- Three push keys for the side wall of a small desk device, worked by a fingertip.
- Datum: device front x = 0, mid-height z = 0, y outward. The wall runs from y = 21.8 to 24.
- Wall holes of diameter 5.8 at x = 9.5, z = 14.5, −6.5 and −14.5.
- Behind each hole is a switch plunger, tip at y = 19.9, 1.6 N. It closes after 0.2 and bottoms after 0.3.
- To locate on: a blind hole of diameter 2.7 at x = 26, z = −10, and an upright slot of the same width at z = 10, both 1.25 deep.
- To hold on: four lips at x = 14.2 to 15.6 and 36.4 to 37.8, tips at z = ±17.8, catch faces at y = 20.2.
- The circuit board (edge y = 19.5, x = 6.9 to 7.9) slides in from the front afterwards.
- A fall that presses a key flush must not load its switch. 400 sets a year.

Three loose caps would need springs and patience, so one PETG print carries them all. It prints solid on its inner face, and arms and prongs bend along the layers.

Each 5 mm cap starts 0.3 mm off its plunger and stands 0.3 mm proud of the wall. Pushed flush, it just touches the switch. The full stroke is 0.6 mm, and the plunger ends it.

The arms are 4 x 0.8 mm and 13.5 mm long from root to cap centre, so the stroke strains them by 1.5 x 0.8 x 0.6 / 13.5² = 0.4%.

A spine 1.6 mm thick fills the space to the wall, with two 2.4 mm pins. Four prongs, 1 mm thick and 9 mm free, deflect 0.5 mm past the lips at 0.9% strain. A blade can push them off again, so there is no glue. A 45 degree ramp on the caps' front lets the plungers slide under them and keeps a pressed key off the board's edge.

The part in OpenSCAD (millimetres):

```openscad
// Key strip. It lies as in the case, and the finger presses toward -Y..

$fn = 96;

SIZE = 48;  // width and height
MID = SIZE / 2;
WALL = 2.2;
ROOM = MID - WALL;  // half the cavity
BED_EDGE = 0.3;
PANEL_T = 1.9;
PANEL_X = 4.3;
GASKET_SET = 0.7;
BOARD_W = 39;
BOARD_T = 1;
BOARD_X = PANEL_X + PANEL_T + GASKET_SET;
PARTS_X = BOARD_X + BOARD_T;
KEYS = [14.5, -6.5, -14.5];  // wake, volume up, volume down
PLUNGER_TIP = 2.05;
PLUNGER_AXIS = 1.63;
PLUNGER_PROUD = 0.4;  // past the board's edge
SWITCH_Y = BOARD_W / 2 + PLUNGER_PROUD - PLUNGER_TIP;
CAP_D = 5;
CAP_PLAY = 0.3;
CAP_PROUD = CAP_PLAY;  // pressed flush by a fall, a key has only just reached its plunger
CAP_X = PARTS_X + PLUNGER_AXIS;
HEEL_X = PARTS_X + 0.5;  // behind the board, so that a key pressed home stays clear of its edge
ARM_Y = SWITCH_Y + PLUNGER_TIP + CAP_PLAY;  // inner face of the strip
ARM_X = 23;  // root and section of an arm
ARM_W = 4;
ARM_T = 0.8;
SPINE_W = 6;
PIN_Z = 10;
PIN_D = 2.4;
PIN_L = 1.1;
SPINE_X = ARM_X + SPINE_W / 2;
SPINE_L = 2 * KEYS[0] + ARM_W;
SPINE_T = ROOM - ARM_Y;
PRONG_L = 11.4;  // each end of the spine has a prong forward and one rearward
PRONG_T = 1;
PRONG_H = 1.4;
PRONG_GAP = 0.8;
PRONG_WEB = 2;
PRONG_Z = SPINE_L / 2 + PRONG_GAP + PRONG_T;  // outer face
eps = 0.01;

// Lays a part drawn flat along the case at y: its Y becomes the case's Z, and its height runs toward +Y.
module side(y) {
    translate([0, y, 0])
        rotate([90, 0, 0])
            mirror([0, 0, 1])
                children();
}

// Round post with a chamfered top
module post(d, h) {
    rotate_extrude()
        polygon([
            [0, 0],
            [d / 2, 0],
            [d / 2, h - BED_EDGE],
            [d / 2 - BED_EDGE, h],
            [0, h]
        ]);
}

// The pair of prongs at one end of the spine
module prongs() {
    difference() {
        linear_extrude(PRONG_H) {
            translate([SPINE_X - PRONG_L, PRONG_Z - PRONG_T])
                square([2 * PRONG_L, PRONG_T]);
            translate([SPINE_X, (SPINE_L + PRONG_GAP) / 2])
                difference() {
                    square([PRONG_WEB + PRONG_GAP, PRONG_GAP + 2 * eps], center = true);
                    for (s = [-1, 1])
                        translate([s * (PRONG_WEB + PRONG_GAP) / 2, 0])
                            circle(d = PRONG_GAP);
                }
        }
        translate([SPINE_X, PRONG_Z, PRONG_H])
            rotate([45, 0, 0])
                cube([2 * PRONG_L + 2 * eps, BED_EDGE * sqrt(2), BED_EDGE * sqrt(2)], center = true);
    }
}

difference() {
    side(ARM_Y) {
        for (z = KEYS) {
            // Caps
            translate([CAP_X, z, 0])
                post(CAP_D, MID + CAP_PROUD - ARM_Y);
            // Spring arms
            translate([CAP_X, z - ARM_W / 2, 0])
                cube([ARM_X - CAP_X + eps, ARM_W, ARM_T]);
        }
        // Spine and its pins
        translate([ARM_X, -SPINE_L / 2, 0])
            cube([SPINE_W, SPINE_L, SPINE_T]);
        for (z = [-PIN_Z, PIN_Z])
            translate([SPINE_X, z, 0])
                post(PIN_D, SPINE_T + PIN_L);
        // Prongs, with round roots: they bend along the layers, and a blade pushes them off their lips
        prongs();
        mirror([0, 1, 0])
            prongs();
    }
    // Ramp ahead of the heels: it clears the board, and leads the keys over the plungers as the case is shut
    linear_extrude(2 * MID, center = true)
        polygon([
            [HEEL_X + eps, ARM_Y - eps],
            [HEEL_X - CAP_D, ARM_Y + CAP_D],
            [HEEL_X - CAP_D, ARM_Y - eps]
        ]);
}
```
